A reject chute and the guide of a ram above it both run out past the guard of an assembly machine. This part props them from the deck.

- Datum: the deck's face, on the chute's centreline, midway between two M6 threads 20 mm each side of it. x runs outward.
- Chute: underside 182 mm up at x = 4 mm, falling outward at 7.5 degrees, with an M4 screw there. Its walls stand 42 mm each side and rise 60 mm.
- Guide: a vertical face 42 mm to the right as seen along x; it faces away from the chute. It is 36 mm high and has M6 threads at mid-height, at x = 4 and 30 mm, 290 mm up.
- The guide's height may be out by 2 mm.
- The guard is 58 mm inward of the datum.
- Loads: 45 N from the full chute, 40 N from the guide.
- 20 a year.

Three faces at different angles have to be met from one foot, with small loads. One piece of 4 mm steel sheet, laser-cut and bent three times, does that without welding. The arm that holds the guide is bent hardest: 40 N acts 39 mm out from the web on a width of 26 mm, which gives about 22 MPa.

The web stands upright between a foot flange and a top flange, both 38 mm deep and turned outward. The top one is bent to the chute's 7.5 degrees, so the chute lies flat on it.

Beside the web an arm 26 mm wide rises past the chute, 8 mm clear of its wall, and widens into the web below. Its own flange lies on the guide. The two holes there are upright slots with 2 mm of travel each way, which take up the error in height. The part is zinc plated.

The part in CadQuery (millimetres):

```python
"""Stay. Stands on the deck outside the guard: the chute lies on its top flange, and its arm holds the guide.

The origin lies 486 mm inward of the brief's datum and 610 mm below it; x runs outward and z up.
"""

import math
import cadquery as cq

FRAME_TOP = 595
DECK_T = 15
DECK = FRAME_TOP + DECK_T
GUIDE_Y = -42
GUIDE_H = 36
GUIDE_Z = 900
CHUTE_X = 235
CHUTE_Z = 826
CHUTE_SLOPE = 7.5
ROLLER_SCREWS = (32.5, 257.5, 572.5)  # along the floor; the middle one also takes the stay
STAY_X, STAY_T, STAY_W, STAY_FLANGE, STAY_ARM, STAY_SCREWS = 462, 4, 70, 38, 26, (490, 516)  # props guide and chute
CLEAR = {3: 3.4, 4: 4.5, 5: 5.5, 6: 6.6, 8: 9}
UP = cq.Vector(0, 0, 1)
BOTH = (-1, 1)


def tan(degrees):
    return math.tan(math.radians(degrees))


def outline(corners):
    """A sketch through corners (x, y), or (x, y, radius) where they are rounded."""
    sketch = cq.Sketch().polygon([c[:2] for c in corners + corners[:1]])
    for x, y, r in (c for c in corners if len(c) == 3):
        sketch = sketch.reset().vertices(cq.selectors.NearestToPointSelector((x, y, 0))).fillet(r)
    return sketch.reset()


def folded(line, t):
    """The section of a sheet of thickness t that lies to the left of line, bent to an inside radius of t."""
    points = [cq.Vector(*p) for p in line]
    ways = [(b - a).normalized() for a, b in zip(points, points[1:])]
    near, far = [], []
    for p, a, b in zip(points, [ways[0], *ways], [*ways, ways[-1]]):
        q, turn = p + UP.cross(a + b) * (t / (1 + a.dot(b))), a.cross(b).z
        radii = [(), ()] if abs(turn) < 1e-9 else [(2 * t,), (t,)] if turn > 0 else [(t,), (2 * t,)]
        near.append((p.x, p.y, *radii[0]))
        far.append((q.x, q.y, *radii[1]))
    return outline(near + far[::-1])


STAY_FOOT = [(STAY_X + STAY_FLANGE - 14, k * 20) for k in BOTH]


def chute_floor(x):
    """Height of the chute's underside."""
    return CHUTE_Z - (x - CHUTE_X) * tan(CHUTE_SLOPE)


CHUTE = cq.Plane(origin=(CHUTE_X, 0, CHUTE_Z), xDir=(1, 0, -tan(CHUTE_SLOPE)), normal=(tan(CHUTE_SLOPE), 0, 1))

a, t, tip, edge, half = STAY_W / 2, STAY_T, STAY_X + STAY_FLANGE, GUIDE_Y - 2 * STAY_T, GUIDE_H / 2 - 2

channel = folded([(tip, chute_floor(tip)), (STAY_X, chute_floor(STAY_X)), (STAY_X, DECK), (tip, DECK)], t)
stay = cq.Workplane("XZ").placeSketch(channel).extrude(a, both=True)

arm = [
    (-a, DECK + 20),
    (-a, chute_floor(STAY_X) - 20),
    (edge, chute_floor(STAY_X) - 20, 5),
    (edge, GUIDE_Z + half),
    (edge - STAY_ARM, GUIDE_Z + half, 5),
    (edge - STAY_ARM, DECK + 90, 20),
]
stay = stay.union(cq.Workplane("YZ", origin=(STAY_X, 0, 0)).placeSketch(outline(arm)).extrude(t))

bracket = folded([(STAY_SCREWS[1] + 12, GUIDE_Y), (STAY_X, GUIDE_Y), (STAY_X, edge - 2)], t)
stay = stay.union(cq.Workplane("XY", origin=(0, 0, GUIDE_Z - half)).placeSketch(bracket).extrude(2 * half))

foot_holes = cq.Workplane("XY", origin=(0, 0, DECK)).pushPoints(STAY_FOOT).circle(CLEAR[6] / 2).extrude(t)
chute_hole = cq.Workplane(CHUTE).center(ROLLER_SCREWS[1], 0).circle(CLEAR[5] / 2).extrude(-t)
guide_slots = (
    cq.Workplane("XZ", origin=(0, GUIDE_Y, 0))
    .pushPoints([(x, GUIDE_Z) for x in STAY_SCREWS])
    .slot2D(4 + CLEAR[6], CLEAR[6], 90)
    .extrude(t)
)
stay = stay.cut(foot_holes).cut(chute_hole).cut(guide_slots)

result = stay
```
